The part that touches the brick: a thin gripping tread, bonded to a sponge layer 76 wide and 95 high.

It holds rough fired brick by friction alone, and we count on at least 0.4. Each brick is 65 high and pressed with 188 N in a full row, or 470 N when it is alone. The faces are dusty, and loose grit must not build up between tread and brick. The tread must also bend with the sponge when a brick stands slightly askew.

The sponge has four 8 mm holes, at 19 each side of the centreline and at heights 19 and 76 from the bottom edge; keep them open through the tread. Worn treads are replaced, so 240 a year are needed for new clamps alone.

Natural rubber grips rough brick well and resists tearing on its edges; the 0.4 has still to be tested on dusty faces. A smooth sheet would ride on loose grit, so the face is broken into 80 studs, 6 mm square and 1 mm high, in 8 columns and 10 rows at 9.5 mm pitch. The 3.5 mm grooves between them take the dust.

Behind the studs is a web of only 1.5 mm, so the tread, 2.5 mm in all, follows the sponge when a brick stands askew.

The pitch divides both 76 and 95 evenly, and it puts the four 8 mm holes where grooves cross, so each takes only the corners of four studs. A studded face calls for moulding, and 240 a year pay for a plain press mould.

The model, in build123d:

```python
"""Pad."""

from build123d import *

PAD_W, PAD_H, PAD_T = 76, 95, 2.5
PAD_PLATE_R = 1
PAD_SCREW_X = 38
PAD_SCREW_Z = 57
PAD_HOLE = 8
STUD_COLUMNS, STUD_ROWS, STUD_W, STUD_H = 8, 10, 6, 1
SIDES = (-1, 1)


def grid(across, along, x=0, y=0):
    """The four corners of a hole pattern."""
    return [(x + i * across / 2, y + j * along / 2) for i in SIDES for j in SIDES]


PAD_HOLES = grid(PAD_SCREW_X, PAD_SCREW_Z, y=PAD_H / 2)

with BuildPart() as pad:
    with BuildSketch():
        RectangleRounded(PAD_W, PAD_H, PAD_PLATE_R, align=(Align.CENTER, Align.MIN))
    extrude(amount=PAD_T - STUD_H)
    with BuildSketch(Plane.XY.offset(PAD_T - STUD_H)):
        with Locations((0, PAD_H / 2)), GridLocations(PAD_W / STUD_COLUMNS, PAD_H / STUD_ROWS, STUD_COLUMNS, STUD_ROWS):
            Rectangle(STUD_W, STUD_W)
    extrude(amount=STUD_H)
    with Locations(*PAD_HOLES):
        Hole(PAD_HOLE / 2)

result = pad.part
```
